We need the front skin of a bench liquid dispenser: it covers the aluminium front plate and its many screw and dowel holes, and is wiped with alcohol. Measure x from the centre line and height from the bench.

The surrounding bezel leaves 124.4 x 227.4, centred at height 138.5. These pass through:
- two round bosses, 21 across, at x ±31.75, height 229.5
- an M4 screw at x 0, height 224.5
- two arms, 7.6 wide, in plate slots 9 wide from height 28 to 111, at x ±31.75
- a lamp holder at x 50, height 57.5: clip 7.2 across, flange 8.5
- two rocker switches at x 50, heights 41 and 73: bodies 12.8 wide, clips 20.1 and 18.1 long as they enter, flanges 15 x 21 and 15 x 19

The switches' clips leave 0.5 between flange and plate. 1,000 a year.

The skin has to hide holes, survive wiping and fit under the switch flanges. It is polycarbonate film, laser-cut, so eight openings of odd shapes need no tool. Film 0.5 thick would fill the space that the clips leave, with no room for the adhesive that must hold it to the plate: even 0.05 of transfer adhesive would make 0.55, and the switches' clips would not latch. So the film is 0.375, a stock thickness; with 0.05 of adhesive that is 0.425, which leaves 0.075 free.

The outline is 124 x 227, which leaves 0.2 all round inside the bezel. The boss holes are 21.5, a gap of 0.25 that still looks close. The arm slots match the plate's 9 x 83, so no film edge stands in an arm's way.

The switch openings are 13 wide and 20.2 and 18.2 long. The clips then pass without lifting the film, and the flanges still cover the ends by 0.4. The lamp's hole is 7.3 for the same reason: it lets the 7.2 clip through and stays under the 8.5 flange. The M4 screw gets the same 7.3 hole.

CAD program (OpenSCAD, mm):

```openscad
// Overlay, lying flat with its front face up: y is the height from the bench, z the thickness.

$fn = 96;

SIDES = [-1, 1];  // left, right
AXIS_X = 31.75;
VALVE_Z = 229.5;
LOCK_Z = VALVE_Z - 5;
PANEL_W = 124;
PANEL_H = 227;
PANEL_Z = 138.5;
FILM = 0.375;  // film and 0.05 of adhesive go into the 0.5 under the switch flanges
SLOT_W = 9;
SLOT_BOTTOM = 28;
SLOT_TOP = 111;
SWITCH_X = 50;
POWER_Z = 41;
LAMP_Z = 57.5;
PRIME_Z = 73;
ROCKER_W = 15;
POWER_L = 21;
PRIME_L = 19;
ROCKERS = [[POWER_Z, POWER_L], [PRIME_Z, PRIME_L]];
LAMP_HOLE = 6.5;
BOSS_D = 21;

// the plate's cut-out: 13 x 19.2 for the power rocker; the film's is 1 longer
function rocker_cut(length) = [ROCKER_W - 2, length - 1.8];

module rounded_rectangle(size, r) {
    offset(r = r)
        square([size[0] - 2 * r, size[1] - 2 * r], center = true);
}

module overlay() {
    linear_extrude(height = FILM)
        difference() {
            translate([0, PANEL_Z])
                rounded_rectangle([PANEL_W, PANEL_H], 1);

            for (s = SIDES) {
                translate([s * AXIS_X, (SLOT_BOTTOM + SLOT_TOP) / 2])
                    rounded_rectangle([SLOT_W, SLOT_TOP - SLOT_BOTTOM], 0.5);
                translate([s * AXIS_X, VALVE_Z])
                    circle(r = BOSS_D / 2 + 0.25);
            }

            for (p = [[0, LOCK_Z], [SWITCH_X, LAMP_Z]])
                translate(p)
                    circle(r = LAMP_HOLE / 2 + 0.4);

            for (rocker = ROCKERS)
                translate([SWITCH_X, rocker[0]])
                    rounded_rectangle(rocker_cut(rocker[1]) + [0, 1], 0.5);
        }
}

overlay();
```
